Two silicone-insulated leads, 1.8 mm across, come out of a sawn steel tube in a towel rail's control housing and then turn aside to the switch. They carry mains, and the cut edge could wear through them.

Design a guard for that edge. The tube is 24 mm outside and 22 mm inside, cut square. Nothing may stand out past its outside, as the housing closes round it. Inside, a peg reaches into the tube's wall from 15 mm behind the mouth. Beyond the mouth, keep within 4 mm; an earth terminal sits there.

It goes in by hand after the leads are drawn through, and must stay put without glue. The tube runs at about 55 °C and can reach 95 °C. We build 50,000 rails a year.

The leads must touch something soft and never the sawn edge, so I make a silicone cup that plugs the mouth. Silicone bears 95 °C easily and stretches enough to be threaded over the leads. It is compression moulded, parted at the flange's shoulder.

A flange 1.5 mm thick covers the cut face. It is 23.6 mm across, just inside the tube's outline, and stays well within the 4 mm allowed.

The plug behind it is 4 mm long, far short of the peg. It is 22.8 mm across for a 22 mm bore, so it holds by its own squeeze. A 0.8 mm chamfer starts it by hand. The plug is hollow with a wall of 2.4 mm, which lets it give as it goes in.

Both leads pass through one 6 mm hole in the middle. This keeps them 8 mm from the tube's inner edge as they pass the mouth. If they then turn sharply aside, they lie across the flange, and its 1.5 mm of silicone keeps them off the edge.

The part in FreeCAD (millimetres):

```python
"""Mouth bush. Z runs into the tube from the flange's outer face; the tube's mouth is at z = BUSH_T."""

import FreeCAD as App
import Part
from FreeCAD import Vector

TUBE_D = 24
TUBE_WALL = 1
TUBE_R, BORE_R = TUBE_D / 2, TUBE_D / 2 - TUBE_WALL
BUSH_L, BUSH_T, BUSH_HOLE, BUSH_GRIP = 4, 1.5, 6, 0.4

flange = Part.makeCylinder(TUBE_R - 0.2, BUSH_T)
plug = Part.makeCylinder(BORE_R + BUSH_GRIP, BUSH_L, Vector(0, 0, BUSH_T))
top_edges = [e for e in plug.Edges if e.BoundBox.ZMin > BUSH_T + BUSH_L - 0.01]
plug = plug.makeChamfer(2 * BUSH_GRIP, top_edges)

hole = Part.makeCylinder(BUSH_HOLE / 2, BUSH_T + BUSH_L + 2, Vector(0, 0, -1))
counterbore = Part.makeCylinder(BORE_R - 2, BUSH_L + 1, Vector(0, 0, BUSH_T))

bush = flange.fuse(plug).cut(counterbore).cut(hole).removeSplitter()

result = bush
Part.show(result)
```
